Background: a resin valve opens and shuts by lifting a slim rod off a round hole.

- Datum: the hole's sharp edge, z up along the axis. The hole is 3 mm across.
- A 4 mm guide bore runs from z 18 to 32.
- An O-ring of 4 x 1.5 mm seals in a 6.5 mm recess just below the guide, and another just above it.
- A piston's underside is at z 44 when shut. It has an M3 thread 6.5 mm deep.
- Stroke 3 mm at 100 mm/s; the piston pulls up with at most 100 N and pushes down with at most 140 N.
- Resin or amine hardener at 30 bar and 50 °C surrounds the lower end.
- It must shut tight after very many strokes, without wearing the rings.
- Two per machine, 240 a year.

The tip strikes a sharp edge at every shot and the shank rubs in two rubber rings, so the part must be hard, smooth and corrosion-resistant. Stainless steel 420 can be hardened. The needle is turned and threaded, hardened, and then ground.

The shank is 3.95 mm, which gives 0.05 mm of play in the guide and squeezes the O-rings by about 15 %. It has no step between tip and piston, so it slides smoothly in both rings. Where the point meets the shank, a sharp corner could cut the rings when the needle is pushed through them at fitting, so this corner has a radius of 0.5 mm, polished after grinding. That starts at 3.66 mm diameter, well clear of the 3 mm sealing line.

A 90° point closes on the hole's edge. It centres itself and seals on a line. Its end is cut flat at 1 mm, since a sharp tip would chip.

At z 44 the shank's shoulder meets the piston and takes the closing push. The M3 thread only has to lift. Below it, a groove of 2.3 mm diameter lets the thread run out and the shoulder seat fully. There 100 N gives 100 / 4.15 = 24 MPa. The thread ends 5.7 mm above the shoulder, short of the hole's bottom.

CAD program (CadQuery, mm):

```python
"""Needle. Its 90 degree point closes on the edge of the seat, which lies at z = 16 here: 16 mm more than in the brief."""

import cadquery as cq

NEEDLE_D = 4
SEAT_D = 3
SEAT_Z = 16
PISTON_Z = 60
NEEDLE_PLAY = 0.05
NEEDLE_THREAD = 5.7
NEEDLE_RELIEF = (2.3, 1.1)
NEEDLE_ROUND = 0.5  # where the point meets the shank; polished, to spare the O-rings at fitting

r, tip, top = (NEEDLE_D - NEEDLE_PLAY) / 2, SEAT_Z - SEAT_D / 2, PISTON_Z + NEEDLE_THREAD
neck, relief = NEEDLE_RELIEF[0] / 2, PISTON_Z + NEEDLE_RELIEF[1]

result = (
    cq.Workplane("XZ")
    .polyline([(0, tip + 0.5), (0.5, tip + 0.5), (r, tip + r), (r, PISTON_Z), (neck, PISTON_Z), (neck, relief), (1.5, relief),
               (1.5, top - 0.4), (1.1, top), (0, top)])
    .close()
    .revolve(360, (0, 0, 0), (0, 1, 0))
    .edges("%CIRCLE").edges(">>Z[1]")
    .fillet(NEEDLE_ROUND)
)
```
